Two lugs on a cross beam carry the hinge shaft of a robot's front lid; design the lug. The yearly need is 600.

Measure from the top edge of the beam's front face. The beam is a 50.8 mm square tube with corners rounded to 6 mm; take the edge as if it were sharp. The shaft is 12.7 mm in diameter, runs along the beam, and its axis lies 20 mm ahead of that face and 21.8 mm above that edge.

The lid swings 60° about the shaft. It has a slot 9.36 mm wide round each lug, and at one lug a 2 mm washer must fit on either side within it. An upright strip on the lid turns with it, its near face 14.0 mm from the shaft's axis.

Gas spring and lid weight together load each lug with up to 360 N in any direction across the shaft. Rain of dirty water and pressure washing are normal.

With a 9.36 mm slot and two 2 mm washers, 5.36 mm is left for the lug. Sheet of 4.76 mm fits, laser-cut from stainless steel 304 with no bends.

The eye has a radius of 12 mm, so the lid's strip passes it with nearly 2 mm to spare. Its hole is 13 mm, which leaves 5.5 mm of metal round it and lets the 12.7 mm shaft slide through both lugs after welding.

The foot is 43 mm long, down from the top edge, and straight flanks run from its ends to the eye. The beam's rounded corner leaves 37 mm of it in contact. At worst, 360 N acts 51 mm from the middle of that: 18 N m on 4.76 x 37.4² / 6 = 1,110 mm³, or 16 MPa. The long foot is there for the weld.

The part in FreeCAD (millimetres):

```python
"""Hinge lug, drawn where it stands in the robot: x along the beam from the middle of the lug's thickness, y to the rear, z up.
The top edge of the beam's front face lies at y = 1075, z = 651.2."""

import math
import FreeCAD as App
import Part
from FreeCAD import Vector


def sin(angle):
    return math.sin(math.radians(angle))


def cos(angle):
    return math.cos(math.radians(angle))


def tan(angle):
    return math.tan(math.radians(angle))


def step(start, angle, along, left=0):
    """The point that lies so far along a heading from start, and so far to the left of it."""
    return (start[0] + along * cos(angle) - left * sin(angle), start[1] + along * sin(angle) + left * cos(angle))


def heading(start, end):
    return math.degrees(math.atan2(end[1] - start[1], end[0] - start[0]))


T_WALL = 4.76
NOSE_TOP = 636
TOP_SLOPE = 1.45


def top_z(y):
    return NOSE_TOP + y * tan(TOP_SLOPE)


BEAM_Y, BEAM_SIZE, BEAM_DROP = 1075, 50.8, 12
BEAM_MID = (BEAM_Y + BEAM_SIZE / 2, top_z(BEAM_Y) - BEAM_DROP - BEAM_SIZE / 2)
SHAFT_HOLE = 13
LID_HINGE = (1055, 673)
LID_LUG_R = 12


def lug_outline(eye, radius, first, second):
    """A lug that stands on the line from first to second, with its flanks tangent to a round eye on the left of that line."""
    touch = [step(eye, heading(eye, foot) + way * math.degrees(math.acos(radius / math.dist(eye, foot))), radius) for foot, way in ((second, 1), (first, -1))]
    crown = step(eye, heading(first, second), 0, radius)
    a, b, c, d, e = [Vector(0, y, z) for y, z in (first, second, touch[0], crown, touch[1])]
    return Part.Face(Part.Wire([
        Part.LineSegment(a, b).toShape(),
        Part.LineSegment(b, c).toShape(),
        Part.Arc(c, d, e).toShape(),
        Part.LineSegment(e, a).toShape(),
    ]))


def make_hinge_lug():
    outline = lug_outline(LID_HINGE, LID_LUG_R, (BEAM_Y, BEAM_MID[1] - 18), (BEAM_Y, BEAM_MID[1] + BEAM_SIZE / 2))
    lug = outline.translated(Vector(-T_WALL / 2, 0, 0)).extrude(Vector(T_WALL, 0, 0))
    hole = Part.makeCylinder(SHAFT_HOLE / 2, T_WALL + 2, Vector(-T_WALL / 2 - 1, *LID_HINGE), Vector(1, 0, 0))
    return lug.cut(hole)


result = make_hinge_lug()
Part.show(result)
```
